- End lid of a tubular housing round a brush motor. It lets the motor's cable out and the air breathe.
- Datum: the motor's axis; u backward, w up.
- Housing end: flat, from u = −24.1 to 28.9 and w = ±29, with corner radii of 5 mm in front and 10 mm behind. M4 threads at u = −18 and 20.5, w = ±20. The bore is 42.4 mm wide.
- In front, a beam lies against the housing at u = −24.1; the lid must not touch it.
- Cable gland and membrane breather, both M12 × 1.5 with 8 mm of thread. Nuts inside are 15 mm across flats and 3 mm thick; the breather's hexagon outside is 17 mm.
- Rain, sun, motor heat; IP65 with liquid sealant on the joint.
- 300 a year.

The lid is flat, so laser-cut sheet is enough: 4 mm 5052, powder coated. The gland and the breather have 8 mm of thread. Sheet and nut use 7 mm of it, so the nuts grip fully and the holes need no tapping. At 4 mm the sheet also stays flat between its four screws, which the sealant needs.

Both fittings sit on the motor's axis line, 11 mm above and below it, in 12.3 mm holes. There the nuts' corners reach 19.7 mm from the axis and fit in the bore's 21.2 mm radius. The hexagons outside don't meet either.

The outline follows the housing, except in front, where it stands 0.75 mm back so that it can't touch the beam and hold the housing off it. Four 4.5 mm holes take the M4 screws.

The part in build123d (millimetres):

```python
"""Motor cap. x is u and y is w, but x = 0 lies 111.125 in front of the motor's axis (MOTOR_U); z runs outward from the face that lies on the housing."""

from build123d import *

SIDES = (1, -1)  # above and below the motor's axis
UP = (0, 0, 1)
CLEAR = {3: 3.4, 4: 4.5, 5: 5.5, 6: 6.6, 8: 9, 10: 11}  # clearance holes, ISO 273
PANEL_PLAY = 0.3  # round a thread in a laser-cut hole
BEAM_U = 72
BEAM_T = 15
BEAM_REAR = BEAM_U + BEAM_T
CHAIN_PITCH = 6.35
CHAIN_LINKS, SPROCKET_TEETH = 52, 17
MOTOR_U = (CHAIN_LINKS - SPROCKET_TEETH) / 2 * CHAIN_PITCH
MOTOR_SHIFT = 2.5  # the motor can be moved so far back to tighten its chain, so the rear screws stand back by as much
CASE_H = 58
CASE_REAR = 140
CASE_R = 10
MOTOR_CAP_T = 4
BOX_SCREWS = [(MOTOR_U + u, s * 20) for u in (18 + MOTOR_SHIFT, -18) for s in SIDES]
PAD_RECESS = 0.75  # the lid stands so far back from the beam
GLAND_THREAD, GLAND_W = 12, 11  # M12 x 1.5; in the cap the breather sits as far below the motor's axis
VENT_THREAD = 12


def rounded(corners, plane=Plane.XY):
    """A polygon of corners (x, y); a third number rounds that corner."""
    with BuildSketch(plane) as outline:
        with BuildLine():
            Polyline(*[c[:2] for c in corners], close=True)
        make_face()
        for x, y, *r in corners:
            if r:
                fillet(outline.vertices().sort_by_distance((x, y, 0))[0], r[0])
    return outline.sketch


def box_outline(front=BEAM_REAR):
    half = CASE_H / 2
    return rounded([(front, -half, 5), (CASE_REAR, -half, CASE_R), (CASE_REAR, half, CASE_R), (front, half, 5)])


with BuildPart() as cap:
    extrude(box_outline(BEAM_REAR + PAD_RECESS), MOTOR_CAP_T, dir=UP)
    for w, d in ((GLAND_W, GLAND_THREAD), (-GLAND_W, VENT_THREAD)):
        with Locations((MOTOR_U, w)):
            Hole((d + PANEL_PLAY) / 2)
    with Locations(*BOX_SCREWS):
        Hole(CLEAR[4] / 2)

result = cap.part
```
